A classroom controller has a circuit board in a two-part case. This is the lower part. The datum is the middle of the board's top face, x forward.

- Board: 1.6 mm thick, with 3.2 mm holes at (−38, ±19) and (18, ±30.5). The cover's screw posts press on it there from above; 2.9 mm tapping screws come from below.
- Cover: rim at z = 0, walls 2 mm, outline 96 × 87 mm with cut corners.
- Below: four M3 posts at (−33.5, ±28) and (30.5, ±28), tops at z = −6.4. Screw heads inside are 2.4 mm high.
- Raised sockets: two in the front wall at y = ±27, 9.9 mm wide, and one in each front corner wall, 7.4 mm wide. Their undersides are at z = 3.55. The cover is open beneath them.
- Handled by pupils; 2,000 a year.

The tray must match the cover's outline, close its openings and hold the board, all of which one ABS moulding does. Walls and floor are 2 mm, with 3° of draft.

The floor's inner face is at z = −4.4. That leaves 2.8 mm under the board, so the 2.4 mm screw heads fit with 0.4 mm to spare.

Four bosses, 5.8 mm across, rise to the board's underside, opposite the cover's posts. The tray's rim stops 0.2 mm below the cover's. The screws therefore clamp the board between posts and bosses before the rims can meet.

Under each raised socket a tongue stands up from the rim and ends 0.2 mm below it. The four tongues fill the cover's openings and also locate the cover as it goes on. The outer bottom edge has a 1.2 mm radius for the hands that carry it.

CAD program (build123d, mm):

```python
"""Controller tray."""

from build123d import *

M3_HOLE = 3.4
BOARD_T = 1.6
SPIGOT_BORE = 3.2
CASE_WALL = 2
CASE_DRAFT = 3
CASE_SEAM = 0.2
CASE_FLOOR = -6.4
CASE_EDGE = [(-49.5, 37.5), (-39.5, 43.5), (40, 43.5), (46.5, 36)]
CASE_POSTS = [(-33.5, 28), (30.5, 28)]
CASE_SCREWS = [(-38, 19), (18, 30.5)]
CASE_BOSS_D = 5.8
FRONT_BUS_Y, FRONT_PORT_Z = 27, 6
BUS = (9.9, 4.9, 7, 3, 2.5)
MOTOR = (7.4, 4.9, 7, 2, 2.5)
LOW = (Align.CENTER, Align.CENTER, Align.MIN)


def both_sides(points):
    return [(x, side * y) for x, y in points for side in (1, -1)]


def mirrored_outline(edge):
    """A closed outline from its +y half, given from the rear to the front."""
    return [(x, -y) for x, y in edge] + edge[::-1]


def facing(at, out, across=None):
    """A place whose z points along out."""
    return Plane(at, x_dir=across, z_dir=out).location


def holes(rows):
    with BuildSketch() as sketch:
        for x, y, d in rows:
            with Locations((x, y)):
                Circle(d / 2)
    return sketch.sketch


def case_plan(inset=0.0):
    with BuildSketch() as sketch:
        Polygon(*mirrored_outline(CASE_EDGE), align=None)
        if inset:
            offset(amount=-inset, kind=Kind.INTERSECTION)
    return sketch.sketch


def wall_place(a, b, z, shift=0.0):
    """A place on the outside of the wall from a to b, facing outward, with y up."""
    along = (Vector(b) - Vector(a)).normalized()
    return facing((Vector(a) + Vector(b)) / 2 + along * shift + Vector(0, 0, z), along.cross(Vector(0, 0, 1)), along)


CASE_HALF_L = CASE_EDGE[-1][0]
FRONT_PORTS = [facing((CASE_HALF_L, side * FRONT_BUS_Y, FRONT_PORT_Z), (1, 0, 0), (0, 1, 0)) for side in (-1, 1)]
CORNER_PORTS = [wall_place(*mirrored_outline(CASE_EDGE)[k:k + 2], FRONT_PORT_Z) for k in (2, 4)]
RAISED_PORTS = [(place, BUS) for place in FRONT_PORTS] + [(place, MOTOR) for place in CORNER_PORTS]


def tray_room():
    with BuildPart() as part:
        extrude(Plane.XY.offset(-CASE_SEAM) * case_plan(CASE_WALL), CASE_FLOOR + CASE_WALL + CASE_SEAM, taper=CASE_DRAFT)
        fillet(part.edges().filter_by(lambda edge: edge.center().Z < -2 * CASE_SEAM), 0.8)
    return part.part


floor = CASE_FLOOR + CASE_WALL
with BuildPart() as part:
    extrude(Plane.XY.offset(-CASE_SEAM) * case_plan(), CASE_FLOOR + CASE_SEAM, taper=CASE_DRAFT)
    fillet(part.edges().group_by(Axis.Z)[0], 1.2)
    add(tray_room(), mode=Mode.SUBTRACT)
    # Tongues close the cover's notches under the raised sockets, and locate the cover
    for place, kind in RAISED_PORTS:
        with BuildSketch(Plane.XY.offset(-CASE_SEAM)):
            with Locations(Location((place.position.X, place.position.Y), Vector(1, 0).get_signed_angle(Plane(place).z_dir, Vector(0, 0, 1)))):
                Rectangle(CASE_WALL, kind[0], align=(Align.MAX, Align.CENTER))
        extrude(amount=FRONT_PORT_Z - kind[1] / 2, taper=CASE_DRAFT)
    with Locations(*[(x, y, floor) for x, y in both_sides(CASE_SCREWS)]):
        Cylinder(CASE_BOSS_D / 2, -BOARD_T - floor, align=LOW)
    fillet(part.edges(Select.LAST).filter_by(GeomType.CIRCLE).group_by(Axis.Z)[0], 0.6)
    extrude(holes([(*p, M3_HOLE) for p in both_sides(CASE_POSTS)] + [(*p, SPIGOT_BORE) for p in both_sides(CASE_SCREWS)]), CASE_FLOOR, mode=Mode.SUBTRACT)

result = part.part
```
